Battery lid of a farm drone: we need the sliding catch at its front, worked with a gloved thumb. Seen from the front, origin on the fixed latch post's axis, heights from the lid's inner plate.

The post has a 5.5 mm neck and an 11 mm head, 1.5 mm thick, its underside at 4.15 mm and its top edge coned. On the plate stand two 4.2 mm guide pins, 28 mm left and 17 mm right; a cover lies over them at 4.5 mm. The catch slides 5 mm left to open. A spring, 3.8 mm across and 17 mm long when fitted, starts at the left pin and pushes right with 3 N, or 7 N when open.

The lid's skirt has a window from 28 mm left to 23 mm right, 11.5 mm in front of the post and beyond. The skirt ends 3.1 mm below the plate's top, and the plate ends 15.55 mm in front of the post. Pushing the lid down must latch it by itself. The seal lifts with 11 N in all. Wet, dusty; 200 a year.

The catch combines a slider, a ramp and a thumb grip. At 200 a year I print it in PA12, which slides well and makes the whole shape in one piece without a tool.

The slider is 4 mm thick, so it runs under the post's head with 0.15 mm to spare. When closed, its edge reaches 2.25 mm under the head; after 5 mm of travel it clears the head by 2.75 mm. Below that edge a ramp leans 30° from the vertical. As the lid comes down, the post's cone pushes the slider aside, and the spring returns it.

The slot round the right pin is 9.2 mm long: 4.2 mm of pin and 5 mm of travel, so its ends are the stops. The window round the left pin also houses the spring.

A neck 24 mm wide and 2.6 mm high joins the slider to a 44 mm face outside. The face lies in the skirt's window, with 1 mm left at each end of travel. A ridge at its right end stands 3 mm proud for a gloved thumb.

The model, in CadQuery:

```python
"""Latch. Lies between the head of the fixed post (the keeper) and the lid's inner plate (its rim), and slides to the left to free the lid; its ramp lets the lid be pushed shut.
Drawn in its place in the aircraft: the post's axis is at X 0, Y -157.5, the plate's top is at Z 54.5, and the front is toward -Y."""

import math
import cadquery as cq

SHEET = 1.5
CLINCH_HOLE = {3: 4.2, 4: 5.4}
SHELL_WALL = 1.6
RIM_R = 175
LID_Z = 51.4
LID_NOTCH_Y = 169
LID_RIM_Z = 53
LATCH_W, LATCH_FACE_Y, LATCH_FACE_TOP, THUMB_W, THUMB_OUT, THUMB_TOP = 44, -177, 58, 6, 3, 63
LATCH_T, LATCH_DEPTH, LATCH_ENDS, LATCH_NECK, LATCH_TRAVEL, LATCH_PLAY = 4, 18, (-34, 28), (24, 2.6), 5, 0.3
LATCH_Y = -157.5
LATCH_POSTS = (-28, 17)
LATCH_RAMP = 3.5
RAMP_ANGLE = 30
KEEPER_NECK = 5.5
KEEPER_PASS = 12.5
SPRING_FITTED = 17
LID_RIM_TOP = LID_RIM_Z + SHEET
LID_RIM_OUT = RIM_R - SHELL_WALL - 0.35
LATCH_Z = LID_RIM_TOP + 0.1
CATCH_Z = LATCH_Z + LATCH_T + 0.05

post, (left, right) = CLINCH_HOLE[3], LATCH_ENDS
catch, clear = -KEEPER_NECK / 2 - 0.5, KEEPER_PASS / 2 + LATCH_TRAVEL

plate = (
    cq.Workplane("XY", origin=((left + right) / 2, LATCH_Y, LATCH_Z))
    .rect(right - left, LATCH_DEPTH)
    .extrude(LATCH_T)
    .edges("|Z")
    .fillet(6)
)

# spring window
spring_window = cq.Workplane("XY", origin=(LATCH_POSTS[0] - post / 2 - LATCH_PLAY, LATCH_Y, LATCH_Z)).box(
    LATCH_PLAY + post + SPRING_FITTED, post + 2 * LATCH_PLAY, LATCH_T, centered=(False, True, False)
)

# guide slot, whose ends are the stops
guide_slot = cq.Workplane("XY", origin=(LATCH_POSTS[1] - post / 2, LATCH_Y, LATCH_Z)).box(
    post + LATCH_TRAVEL, post + 2 * LATCH_PLAY, LATCH_T, centered=(False, True, False)
)

# the keeper's window, with the ramp
keeper_window = (
    cq.Workplane("XZ", origin=(0, LATCH_Y, 0))
    .polyline([
        (catch - LATCH_RAMP * math.tan(math.radians(RAMP_ANGLE)), LATCH_Z),
        (clear, LATCH_Z),
        (clear, CATCH_Z),
        (catch, CATCH_Z),
        (catch, LATCH_Z + LATCH_RAMP),
    ])
    .close()
    .extrude(KEEPER_PASS / 2, both=True)
)

neck = cq.Workplane("XY", origin=(0, LATCH_Y - LATCH_DEPTH / 2 - 6, LATCH_Z)).box(
    LATCH_NECK[0], 6, LATCH_NECK[1], centered=(True, False, False)
)

back, apron = -LID_NOTCH_Y - 0.5, -LID_RIM_OUT - 1

# face
face = (
    cq.Workplane("YZ")
    .polyline([
        (LATCH_FACE_Y, LID_Z),
        (apron, LID_Z),
        (apron, LATCH_Z),
        (back, LATCH_Z),
        (back, LATCH_FACE_TOP + 2),
        (LATCH_FACE_Y + 2, LATCH_FACE_TOP),
        (LATCH_FACE_Y, LATCH_FACE_TOP - 3),
    ])
    .close()
    .extrude(LATCH_W / 2, both=True)
)

thumb = (
    cq.Workplane("YZ", origin=(LATCH_W / 2 - THUMB_W, 0, 0))
    .polyline([
        (LATCH_FACE_Y - THUMB_OUT, LID_Z),
        (apron, LID_Z),
        (apron, LATCH_Z),
        (back, LATCH_Z),
        (back, THUMB_TOP),
        (LATCH_FACE_Y - THUMB_OUT, THUMB_TOP),
    ])
    .close()
    .extrude(THUMB_W)
    .edges("|X")
    .edges("<Y")
    .fillet(3)
)

result = (
    plate.cut(spring_window)
    .cut(guide_slot)
    .cut(keeper_window)
    .union(neck)
    .union(face)
    .union(thumb)
)
```
